This part closes the far end of the sealed, wedge-shaped carrier under a food checkweigher's belts. In mm, x runs from the belts' centre line to the column, z up from the deck.

- Covers the ends of 3 mm 304 sheets: top from x −265, nose (−300, −73), belly falling 12°, upright back at x 262, with the carrier's lift screw behind it.
- Ends at x 299, where a slide bar 200 high joins its outer face.
- Rails above take M6 at x ±84, 22 outside that face. Eye bolts lift the carrier there first.
- The column's side plate starts at x 277, 9.5 outside the face.
- Bottom cover on 22 wide foam: M5 at 82, 282 and 482 along the belly, 18 inside the face.
- Oval grommet 60 × 34, upright, at (200, −62).
- Board plate: M5 at (64, −48), (64, −66), (110, −99).
- Half of about 680 N; daily hosing, IP65; 300 a year.

The neighbours are 304 sheet, so I weld on a cheek of the same 3 mm sheet, laser-cut and bent twice. It deepens from 73 mm at the nose to 200 mm at the column, where the slide bar gets nearly its full length to weld to.

Along the top, a wing 502 mm long bends outward to 31.5 mm past the outer face. The rail bolts then sit outside the sealed space, and their holes can't leak into it. The wing stops at x = 248, 29 mm before the column's plate, which it would otherwise hit.

Along the bottom, a ledge bends inward. At 29 mm it keeps the 22 mm foam on flat metal, clear of the bend's 6 mm outer radius. Its three 8 mm holes take closed press-in nuts, so no water follows the threads.

Notches 3 mm wide free the ends of both bends. Unfilled, they would let the hose in: the adjoining sheets cover only 3 mm of their 8 mm depth, which leaves about 3 × 5 mm open into the sealed space at each, and a 1 mm seam stays open at either end of the ledge. So I have all four notches and both seams filled with weld when the cheek is welded on, and ground flush where the foam lies. Cut edges are broken 0.3 mm for the hands that wash here.

The model, in CadQuery:

```python
"""Far cheek."""

from math import cos, radians, sin
import cadquery as cq

SIDES = (1, -1)
THIN = 1.52
SHEET = 3.04
BRUSHED_EDGE = 0.3  # brushed off the cut edges that a hand meets
CLEAR = {3: 3.4, 4: 4.5, 5: 5.5, 6: 6.6, 8: 9}
CLOSED_NUT_HOLE = 8
RELIEF_W, RELIEF_D = 3, 8  # filled with weld once the cheek is on, like the seams at the ledge's ends
HALF_W = 250
INNER_W = HALF_W - SHEET
FRONT_X = 300
SLIDER_T = 7.938
SHIM = THIN
CHEEK_W = INNER_W - SHIM - SLIDER_T
DECK_W = CHEEK_W - SHEET
NOSE_X, BROW_X, BACK_X, TAIL_X = -300, -265, FRONT_X - 38, FRONT_X - 1  # the cheeks run on past the back, behind which the lift screw stands
NOSE_H, BELLY_SLOPE = 73, 12
BELLY_L, CHEEK_L = ((x - NOSE_X) / cos(radians(BELLY_SLOPE)) for x in (BACK_X, TAIL_X))
BELLY_DIR = (cos(radians(BELLY_SLOPE)), 0, -sin(radians(BELLY_SLOPE)))
BELLY = cq.Plane(
    origin=(NOSE_X, 0, -NOSE_H),
    xDir=BELLY_DIR,
    normal=(sin(radians(BELLY_SLOPE)), 0, cos(radians(BELLY_SLOPE))),
)
LEDGE, REAR_LEDGE, LEDGE_SEAM = 29, 40, 1
WING_FROM, WING_TO, WING_W, WING_R = -254, 248, 269, 15
HATCH_L, HATCH_W = BELLY_L - LEDGE - REAR_LEDGE, 2 * (CHEEK_W - LEDGE)
HATCH_MIDDLE = LEDGE + HATCH_L / 2
COVER_SEAL_W = 22
LEDGE_SCREWS = [(HATCH_MIDDLE + s, (HATCH_W + COVER_SEAL_W) / 2) for s in (-200, 0, 200)]
ENTRY_X = 200
ENTRY_Z = -62
ENTRY_W = 34
ENTRY_H = 60
SHELF_SCREWS = ((64, -48), (64, -66), (110, -99))
RAIL_BOLT_X, RAIL_BOLT_Y = 84, 259.5


def belly(along):
    """The point (x, z) so far along the carrier's underside."""
    point = BELLY.toWorldCoords((along, 0, 0))
    return point.x, point.z


def is_cut_edge(edge):
    """Whether a side of the bent sheet ends in this edge, which then runs neither through the sheet nor along a bend."""
    if edge.geomType() != "LINE":
        return True
    through_sheet = abs(edge.Length() - SHEET) < 0.01
    along_bend = edge.Length() > 400 and abs(edge.Center().y - CHEEK_W) < 3 * SHEET
    return not (through_sheet or along_bend)


outside = cq.Workplane("XZ", origin=(0, CHEEK_W, 0))
ledge_l = HATCH_L - 2 * LEDGE_SEAM

# on top a wing, whose holes take eye bolts before they take the rails
wing = (
    cq.Workplane("YZ", origin=(WING_FROM, 0, 0))
    .moveTo(DECK_W, -RELIEF_D)
    .lineTo(DECK_W, -2 * SHEET)
    .tangentArcPoint((CHEEK_W + SHEET, 0), relative=False)
    .lineTo(WING_W, 0)
    .lineTo(WING_W, -SHEET)
    .lineTo(CHEEK_W + SHEET, -SHEET)
    .tangentArcPoint((CHEEK_W, -2 * SHEET), relative=False)
    .lineTo(CHEEK_W, -RELIEF_D)
    .close()
    .extrude(WING_TO - WING_FROM)
    .edges("|Z").edges(">Y")
    .fillet(WING_R)
)

# a ledge for the cover below
ledge_relief = (
    cq.Workplane(BELLY)
    .center(HATCH_MIDDLE, (CHEEK_W + DECK_W) / 2)
    .box(ledge_l + 2 * RELIEF_W, SHEET, 2 * RELIEF_D)
)
ledge = (
    cq.Workplane(cq.Plane(
        origin=BELLY.toWorldCoords((LEDGE + LEDGE_SEAM, 0, 0)),
        xDir=(0, 1, 0),
        normal=BELLY_DIR,
    ))
    .moveTo(CHEEK_W, RELIEF_D)
    .lineTo(CHEEK_W, 2 * SHEET)
    .tangentArcPoint((DECK_W - SHEET, 0), relative=False)
    .lineTo(CHEEK_W - LEDGE, 0)
    .lineTo(CHEEK_W - LEDGE, SHEET)
    .lineTo(DECK_W - SHEET, SHEET)
    .tangentArcPoint((DECK_W, 2 * SHEET), relative=False)
    .lineTo(DECK_W, RELIEF_D)
    .close()
    .extrude(ledge_l)
)

cheek = (
    cq.Workplane("XZ", origin=(0, CHEEK_W, 0))
    .polyline([belly(0), belly(CHEEK_L), (TAIL_X, 0), (BROW_X, 0)])
    .close()
    .extrude(SHEET)
    .edges("|Y")
    .fillet(2 * SHEET)
    .copyWorkplane(outside)
    .moveTo((WING_FROM + WING_TO) / 2, 0)
    .rect(WING_TO - WING_FROM + 2 * RELIEF_W, 2 * RELIEF_D)
    .cutBlind(SHEET)
    .union(wing)
    .cut(ledge_relief)
    .union(ledge)
)
cheek = cheek.edges().filter(is_cut_edge).chamfer(BRUSHED_EDGE)

cheek = (
    cheek.copyWorkplane(outside)
    .moveTo(ENTRY_X, ENTRY_Z)
    .slot2D(ENTRY_H, ENTRY_W, 90)
    .cutBlind(SHEET)
    .copyWorkplane(outside)
    .pushPoints(SHELF_SCREWS)
    .circle(CLEAR[5] / 2)
    .cutBlind(SHEET)
    .copyWorkplane(cq.Workplane("XY"))
    .pushPoints([(side * RAIL_BOLT_X, RAIL_BOLT_Y) for side in SIDES])
    .hole(CLEAR[6], SHEET)
    .copyWorkplane(cq.Workplane(BELLY))
    .pushPoints(LEDGE_SCREWS)
    .circle(CLOSED_NUT_HOLE / 2)
    .cutBlind(SHEET)
)

result = cheek
```
